All supplies enter a robot at the back of its base. One panel should carry them and come off as a unit, as a grease drain lies behind it.

- The base's opening is 464 wide and reaches from 22 to 140 mm above the floor plate; its upper corners are cut off by a slant from 158 mm off centre and 138 up to 228 mm off centre and 90 up.
- M6 threads round it, as distance either side of centre and height: 241/12, 55/12, 241/93, 160/150, 55/150.
- Power connector: opening 35 x 112, M4 screws 32 x 130 apart.
- Signal connector: opening 35 x 65, M4 screws 32 x 83 apart. Both flanges are 43 wide and 4.5 thick; screws are 8 long.
- Battery box 104 x 92, two M4 screws 120 apart, a lead through its middle.
- An M12 air fitting and an M6 earth stud.
- Hands pull on the plugs; coolant mist. 300 a year.

I lay the connectors upright, power at 95 mm and signals at 175 mm right of centre, with 37 mm between their flanges for the hand. The battery box goes near the middle, air and earth to the left, away from the electrical plugs.

The power connector's screws, 130 apart, are taller than the opening, so their ends lie over the base's rim. With 4 mm of steel they work: an M4 x 8 screw through the 4.5 flange reaches 3.5 mm in and stops short of the back. All M4 holes are tapped in the sheet, so connectors and battery box need no nuts behind.

The outline, 500 x 155 with slanted upper corners, overlaps the opening by 18 mm or more for sealant and ten screws. S235 sheet is laser-cut with all its windows at once, tapped in a jig and powder-coated with its threads plugged. The steel stays bare round the earth stud on both faces and under one M6 screw's head, as paint there would cut plate and base off from earth.

The model, in CadQuery:

```python
"""Connector plate, drawn lying flat: x to the robot's right of centre, y up from the floor plate, z outward from the base's back."""

import cadquery as cq


def corners_of(width, height, x=0, y=0):
    return [(x + a * width / 2, y + b * height / 2) for a, b in ((1, 1), (-1, 1), (-1, -1), (1, -1))]


CONNECTOR_PLATE = [(244, 9), (244, 95), (164, 152), (-164, 152), (-244, 95), (-244, 9)]
CONNECTOR_CORNER = 6
CONNECTOR_THICK = 4
CONNECTOR_BOLTS = [(s * y, z) for y, z in ((241, 12), (55, 12), (241, 93), (160, 150), (55, 150)) for s in (1, -1)]
SOCKET_AT = [(95, 80), (175, 66)]  # power, then signals
SOCKET_SPANS = (130, 83)
SOCKET_WINDOWS = [(35, span - 18) for span in SOCKET_SPANS]
SOCKET_BOLTS = [p for at, span in zip(SOCKET_AT, SOCKET_SPANS) for p in corners_of(32, span, *at)]
BATTERY_AT = (-35, 72)
BATTERY_BOLTS = [(BATTERY_AT[0] + s * 60, BATTERY_AT[1]) for s in (1, -1)]
AIR_INLET = (-175, 92)
EARTH_BOLT = (-175, 48)

plate = (
    cq.Workplane("XY")
    .polyline(CONNECTOR_PLATE)
    .close()
    .offset2D(CONNECTOR_CORNER, "arc")
    .extrude(CONNECTOR_THICK)
)

for at, window in zip(SOCKET_AT, SOCKET_WINDOWS):
    opening = (
        cq.Workplane("XY")
        .center(*at)
        .rect(*window)
        .extrude(CONNECTOR_THICK)
        .edges("|Z")
        .fillet(3)
    )
    plate = plate.cut(opening)

plate = (
    plate.faces(">Z")
    .workplane(origin=(0, 0, 0))
    .pushPoints(CONNECTOR_BOLTS)
    .hole(6.6)
    .pushPoints([BATTERY_AT])
    .hole(10)
    .pushPoints([AIR_INLET])
    .hole(12.5)
    # Tapped right through a sheet.
    .pushPoints(SOCKET_BOLTS + BATTERY_BOLTS)
    .hole(4)
    .pushPoints([EARTH_BOLT])
    .hole(6)
)

result = plate
```
